This part closes the lower end of a belt-driven ball screw in a wafer robot. It keeps the pulley on its shaft and the belt on the pulley.
- Pulley: 30.7 mm over its teeth, with a 10 mm bore. Its lower face stands 0.5 mm past the shaft's end, and it must be drawn up against a shoulder at its other end.
- Shaft: an M4 thread, 11 mm deep, in the centre of its end.
- Belt: 9 mm wide. Its edge runs 1 mm above the pulley's lower face, and its back lies on a diameter of 34.1 mm.
- Speed: up to 2,400 rpm, in both directions.
- Room: the assembled spindle is lowered through a 36 mm bore, and a fixed plate lies 8 mm below the pulley's face.
- Quantity: 300 a year.

A plain disc does both jobs. It has to cover the belt's back at 34.1 mm and pass a 36 mm bore, so I make it 35 mm across.

The pulley stands 0.5 mm past the shaft, so the disc bears on the pulley alone, and one central M4 screw pulls the pulley against its shoulder. It goes in with a low-outgassing thread lock, so that it stays tight as the spindle reverses. The screw is countersunk. Its cone centres the disc, which therefore needs no spigot, and its head stays inside the thickness.

That thickness is 3 mm: the countersink goes 2.2 mm deep and leaves 0.8 mm of straight hole below it. The fixed plate is then 5 mm away.

The disc is turned, drilled and countersunk from 6061-T6 bar. The belt touches it only when it wanders, so the load is light.

The part in OpenSCAD (millimetres):

```openscad
// Pulley flange.
// Holds the screw's pulley on its shaft, and the belt on that pulley.
// Drawn upside down: z = 0 bears on the pulley's lower face, and the countersunk face looks down in the robot.

$fn = 96;
eps = 0.01;

CLEARANCE = 4.5;  // hole for the M4 screw
SUNK_HEAD = 2.24;  // times the thread
PITCH = 5;
PITCH_LINE = 0.57;
PULLEY_RIM = 2;
SCREW_END_THREAD = 4;
LIFT_TEETH = 20;
PULLEY_FLANGE_T = 3;

function tip_r(teeth) = teeth * PITCH / (2 * PI) - PITCH_LINE;

function hub_d(teeth) = round(2 * (tip_r(teeth) + PULLEY_RIM));

// A screw hole down from z = 0, with a 90 degree sink for the head.
module countersink(m, clearance, through) {
    sink = (SUNK_HEAD - 1) * m / 2;

    translate([0, 0, -through - eps])
        cylinder(d = clearance, h = through + 2 * eps);
    translate([0, 0, -sink])
        cylinder(r1 = m / 2, r2 = SUNK_HEAD * m / 2 + eps, h = sink + eps);
}

module pulley_flange() {
    difference() {
        cylinder(d = hub_d(LIFT_TEETH), h = PULLEY_FLANGE_T);
        translate([0, 0, PULLEY_FLANGE_T])
            countersink(SCREW_END_THREAD, CLEARANCE, PULLEY_FLANGE_T);
    }
}

pulley_flange();
```
